- Free roller under the toe of a toy robot's boot. The driven wheel is 56 mm behind it.
- Pin: 2 mm steel, held at both ends, 5.5 mm above the floor.
- Boot: bosses carry the pin on both sides, with faces 14.6 mm apart. The sole's underside is 2 mm above the floor; the opening in it is 14.6 mm wide and 11.2 mm long, narrowing to 10.9 mm at its sides.
- The robot turns on the spot, so the roller is dragged sideways as well as rolled.
- Load: up to 55 N if a child leans the robot forward onto its toes.
- Smooth indoor floors; no upkeep. 400,000 a year.

Because the roller can't swivel, it has to slide whenever the robot turns. A rubber tread would resist that. Bare acetal slides easily on a smooth floor, and it also runs on a steel pin without a bush.

The pin's height fixes the diameter at 11 mm. Where it passes the sole, the roller still has 0.3 to 0.4 mm to the opening's front and rear edges.

A width of 14 mm leaves 0.3 mm to each boss. The bore runs the full width, so 55 N presses on the pin with only 55 / (2 × 14) = 2 MPa. It is 2.2 mm across, loose enough to turn freely with some dust in it.

A solid roller would sink and go out of round as it cools. This one is hollowed from both ends, leaving a 1.6 mm web in the middle, a thin hub and a 1.4 mm rim with rounded edges.

CAD program (build123d, mm):

```python
"""Idler: the free roller, drawn standing on end. Its axis is z and one end is at z = 0; in the boot it lies across, on the pin."""

import math
from build123d import *

PLAY = 0.2
SHAFT_D = 2
IDLER_D = 11
IDLER_W = 14
Z = Vector(0, 0, 1)
TOP = Plane.XY
CUT = Mode.SUBTRACT


def tan(degrees):
    return math.tan(math.radians(degrees))


def outline(corners, inset=0.0):
    """A closed wire through corners (u, v) or (u, v, radius), each side moved inward by inset."""
    points = [Vector(*c[:2]) for c in corners]
    hand = math.copysign(1, sum(a.cross(b).Z for a, b in zip(points, points[1:] + points[:1])))
    bends = []
    for k, corner in enumerate(corners):
        a, b = (points[k] - points[k - 1]).normalized(), (points[(k + 1) % len(points)] - points[k]).normalized()
        at = points[k] + Z.cross(a + b) * (hand * inset / (1 + a.dot(b)))
        r = max(corner[2] - inset * math.copysign(1, hand * a.cross(b).Z), 0.15) if corner[2:] and corner[2] else 0
        half = math.acos(max(-1, min(1, a.dot(b)))) / 2
        bends.append((at - a * r * math.tan(half), at + (b - a).normalized() * r * (1 / math.cos(half) - 1) if r else None, at + b * r * math.tan(half)))
    edges = []
    for (start, middle, end), (following, _, _), a, b in zip(bends, bends[1:] + bends[:1], points, points[1:] + points[:1]):
        assert (following - end).dot(b - a) > -1e-6, f"the radii at {a} and {b} overlap"
        if middle is not None:
            edges.append(Edge.make_three_point_arc(start, middle, end))
        if (following - end).length > 1e-6:
            edges.append(Edge.make_line(end, following))
    return Wire(edges)


def post(at, h0, h1, d, plane=TOP, draft=0.5):
    """A round boss, pin or hole at (u, v): d across at h0, narrowing toward h1 (a negative draft widens it)."""
    base = Plane(plane.from_local_coords((*at, h0)), x_dir=(plane.x_dir + plane.y_dir * 0.6).normalized(), z_dir=plane.z_dir * math.copysign(1, h1 - h0))
    return Solid.make_cone(d / 2, d / 2 - abs(h1 - h0) * tan(draft), abs(h1 - h0), base) if draft else Solid.make_cylinder(d / 2, abs(h1 - h0), base)


def turned(profile, plane=TOP, at=(0, 0), inset=0.0):
    """A profile of corners (radius, height) or (radius, height, fillet), revolved about the plane's normal."""
    return plane * (Pos(*at) * (Rot(0, 0, 31) * Solid.revolve(Face(Plane.XZ * outline(profile, inset)), 360, Axis.Z)))


d = IDLER_D
wide = IDLER_W
bore = SHAFT_D + PLAY
rim = 1.4

with BuildPart() as wheel:
    add(turned([(bore / 2, 0), (d / 2, 0, 0.4), (d / 2, wide, 0.4), (bore / 2, wide)]))
    for face, floor in ((-0.1, wide / 2 - 0.8), (wide + 0.1, wide / 2 + 0.8)):
        add(turned([(2.2, face), (d / 2 - rim, face), (d / 2 - rim - 0.1, floor), (2.3, floor)]), mode=CUT)
    add(post((0, 0), -1, wide + 1, bore, draft=0), mode=CUT)

result = wheel.part
```
